All supplies enter a robot's base through its rear cover, which must come off with its electronics attached. With x forward from the base axis, y across and z from the floor, the base's rim lies at x −155, about 162 mm wide from z 55 to 210, with M4 threads at y ±70.5, z 74 and 178. The sockets seat at x −187: a power socket at (−35, 120) needing a 35 × 52 mm window and four M4 on 32 × 70; a signal socket, M20 × 1.5, at (15, 164); two air unions, M10 × 1, at (40, 166) and (55, 166). Inside go a circuit board centred at (25, 117) on four M3, 70 × 60 mm apart, two cell clips on M4 at (−34, 174) and (−18, 174), and an earth screw. Expect splash, dust and 100 N on a cable. Quantity: 300 a year.

I make it a shallow A356 sand casting, poured rim down over a core and milled from both sides. Metal lets the earth screw and the board's screws connect straight to the cover. The rubber gasket parts it from the base, so the base needs an earth wire of its own.

The socket face is 6 mm thick, which gives the M20 thread four turns and the air unions six. The side walls are 5 mm and carry on the base's outline, with a 7 mm rounded edge at the back.

The rim stops 0.8 mm short of the base and squeezes a flat rubber gasket there. The four cover screws lie in counterbores that leave 12 mm of metal under their heads, so M4 × 20 screws reach about 7 mm into the base and nothing stands out behind.

Inside, the bosses for board, clips and earth end in one plane at x −175. They are faced and tapped from the rim's side in the same set-up, and the board stands 6 mm off the wall.

The model, in CadQuery:

```python
"""Connector cover."""

import math
import cadquery as cq

DRAFT = 1.3  # degrees, by which the base's outline leans in from y = 0, where the base's mould parts; this cover's parts at the rim
STOCK = 2
GASKET_GAP = 0.8
PITCH = {3: 0.5, 4: 0.7}
TAP_DRILL = {3: 2.5, 4: 3.3}
CLEAR = {4: 4.5}
COUNTERBORE = {5: 9.5}
AIR_THREAD = 10
EARTH_THREAD = 8.2
REAR_ROWS = [(-188, 71, 201, 76, 6, 3.1, 138), (-155, 55, 210, 81, 6, 3.2, 135),
             (-110, 39, 216, 85, 6, 3.3, 130), (-30, 33, 218, 88, 6, 3.4, 130)]
BASE_WALL = 5
REAR_SEAM, REAR_END, REAR_PAD, REAR_EDGE_R = -155, -187, -175, 7
REAR_SCREWS = [(y, z) for y in (-70.5, 70.5) for z in (74, 178)]
REAR_GRIP = 12  # left under the heads, which lie in open scallops
POWER_PLUG, SIGNAL_PLUG = (-35, 120), (15, 164)
POWER_FIXING, POWER_CUTOUT = (32, 70), (35, 52)  # size 6B bulkhead housing
AIR_INLETS = [(40, 166), (55, 166)]
CELLS = [(-34, 161), (-18, 187)]
CLIP_ARM = 13
CELL_SCREWS = [(y, z + s * CLIP_ARM) for (y, z), s in zip(CELLS, (1, -1))]
EARTH_SCREW = (-62, 135)
BOARD_SPOT = (25, 117)
BOARD_FIXING = (60, 70)
ALONG_X = cq.Location(cq.Plane((0, 0, 0), (0, 0, 1), (1, 0, 0)))
SLOPE = math.tan(math.radians(DRAFT))
FAR = 700


def quarter(at, mid, edge, half, n, side):
    """A quarter of a section, from y = 0 to the widest line. n = 2 is an ellipse, 6 nearly square."""
    reach, way, lean = abs(edge - mid), math.copysign(1, edge - mid), SLOPE * min(n - 2, 1)
    points, step = [], math.pi / 16
    for k in range(9):
        c, s = abs(math.cos(k * step)), math.sin(k * step)
        size = (c ** n + s ** n) ** (-1 / n)
        y = half * s * size
        points.append(cq.Vector(mid + way * (reach - lean * y) * c * size, side * y, at))
    ways = [cq.Vector(-way * lean, side, 0) * (half * step),
            cq.Vector(-way, 0, 0) * ((reach - lean * half) * step)]
    return cq.Edge.makeSpline(points, tangents=ways, parameters=list(range(9)), scale=False)


def outline(at, low, high, half, n_low, n_high, mid):
    edges = [quarter(at, mid, edge, half, n, side)
             for edge, n, side in ((high, n_high, 1), (low, n_low, 1), (low, n_low, -1), (high, n_high, -1))]
    return cq.Wire.assembleEdges(edges).moved(ALONG_X)


def row_at(rows, at):
    """The section at any place, on curves through the rows that never overshoot."""
    rates = [[(v - u) / (b[0] - a[0]) for u, v in zip(a, b)] for a, b in zip(rows, rows[1:])]
    inner = [[2 * p * q / (p + q) if p * q > 0 else 0 for p, q in zip(a, b)] for a, b in zip(rates, rates[1:])]
    slopes = [rates[0], *inner, rates[-1]]
    k = sum(row[0] < at for row in rows[1:-1])
    h = rows[k + 1][0] - rows[k][0]
    t = (at - rows[k][0]) / h
    return [(1 + 2 * t) * (1 - t) ** 2 * a + t * (1 - t) ** 2 * h * p + t * t * (3 - 2 * t) * b + t * t * (t - 1) * h * q
            for a, b, p, q in zip(rows[k], rows[k + 1], slopes[k], slopes[k + 1])]


def sculpt(rows, wall=0):
    """A smooth solid along x. With a wall: the room inside."""
    length = rows[-1][0] - rows[0][0]
    count = max(round(length / 26), 8)
    laid = [row_at(rows, rows[0][0] + length * k / count) for k in range(count + 1)]
    for row in laid:
        ahead = row_at(rows, row[0] + 0.001)
        for i, way in ((1, 1), (2, -1), (3, -1)):
            row[i] += way * wall * math.hypot(1, round((ahead[i] - row[i]) / 0.001, 2))
    return cq.Workplane(obj=cq.Solid.makeLoft([outline(*row) for row in laid]))


def across(x):
    """The workplane that looks along +X at x; its coordinates are y and z."""
    return cq.Workplane("YZ", origin=(x, 0, 0))


def polar(radius, angle):
    return radius * math.cos(math.radians(angle)), radius * math.sin(math.radians(angle))


def corners(size, centre):
    return [(centre[0] + a * size[0] / 2, centre[1] + b * size[1] / 2) for a in (-1, 1) for b in (-1, 1)]


def bosses(end, d, spots, draft=2):
    """Cast stubs, d across at the connector face, that narrow toward end."""
    length = end - REAR_END
    cone = cq.Solid.makeCone(d / 2, d / 2 - length * math.tan(math.radians(draft)), length)
    return across(REAR_END).pushPoints(spots).eachpoint(lambda place: cone.moved(place), True)


def blind_threads(d, depth, spots):
    """Blind tapped holes in the boss faces, with the tap drill's point."""
    core, deep = TAP_DRILL[d] / 2, depth + 2 * PITCH[d]
    tool = (
        cq.Workplane("XZ")
        .polyline([(0, 0), (d / 2, 0), (d / 2, -depth), (core, -depth), (core, -deep), (0, -deep - 0.6 * core)])
        .close()
        .revolve(360, (0, 0, 0), (0, 1, 0))
        .val()
    )
    return across(REAR_PAD).pushPoints(spots).eachpoint(lambda place: tool.moved(place), True)


REAR_RIM, BOARD_SCREWS = REAR_SEAM - GASKET_GAP, corners(BOARD_FIXING[::-1], BOARD_SPOT)


def connector_cover_form():
    def section(x, inset=0):
        at, low, high, half, *rest = row_at(REAR_ROWS, x)
        return outline(at, low + inset, high - inset, half - inset, *rest)
    start = REAR_END - 1.6 + REAR_EDGE_R
    edge = [section(start - along, REAR_EDGE_R - out)
            for along, out in (polar(REAR_EDGE_R, a) for a in (15, 40, 65, 90))]
    side = [section(start + (REAR_RIM + STOCK - start) * k / 3) for k in range(4)]
    return cq.Workplane(obj=cq.Solid.makeLoft(edge)).union(cq.Workplane(obj=cq.Solid.makeLoft(side)))


def connector_cover_room():
    return (
        sculpt(REAR_ROWS, BASE_WALL)
        .cut(across(REAR_END + 6).rect(FAR, FAR).extrude(-FAR))
        .cut(bosses(REAR_SEAM + 5, 18, REAR_SCREWS))
        .cut(bosses(REAR_PAD + STOCK, 11, [*CELL_SCREWS, EARTH_SCREW]))
        .cut(bosses(REAR_PAD + STOCK, 8.5, BOARD_SCREWS))
    )


def make_connector_cover():
    # rim and connector face
    cover = (
        connector_cover_form()
        .cut(connector_cover_room())
        .intersect(across(REAR_END).rect(FAR, FAR).extrude(REAR_RIM - REAR_END))
    )

    # boss faces, board threads, clip and earth threads
    cover = (
        cover
        .cut(across(REAR_PAD).pushPoints([*CELL_SCREWS, EARTH_SCREW, *BOARD_SCREWS]).circle(12 / 2).extrude(STOCK + 1))
        .cut(blind_threads(3, 6, BOARD_SCREWS))
        .cut(blind_threads(4, EARTH_THREAD, [*CELL_SCREWS, EARTH_SCREW]))
    )

    # screw holes and counterbores
    cover = (
        cover
        .cut(across(REAR_RIM).pushPoints(REAR_SCREWS).circle(CLEAR[4] / 2).extrude(-REAR_GRIP))
        .cut(across(REAR_END).pushPoints(REAR_SCREWS).circle(COUNTERBORE[5] / 2).extrude(REAR_RIM - REAR_GRIP - REAR_END))
    )

    # power socket window
    window = (
        cq.Workplane("YZ", origin=(REAR_END, *POWER_PLUG))
        .rect(*POWER_CUTOUT)
        .extrude(7)
        .edges("|X")
        .fillet(9 / 2)
    )

    # power socket, signal socket and air inlet threads
    return (
        cover
        .cut(window)
        .cut(across(REAR_END).pushPoints(corners(POWER_FIXING, POWER_PLUG)).circle(4 / 2).extrude(6))
        .cut(across(REAR_END).pushPoints([SIGNAL_PLUG]).circle(20 / 2).extrude(6))
        .cut(across(REAR_END).pushPoints(AIR_INLETS).circle(AIR_THREAD / 2).extrude(6))
    )


result = make_connector_cover()
```
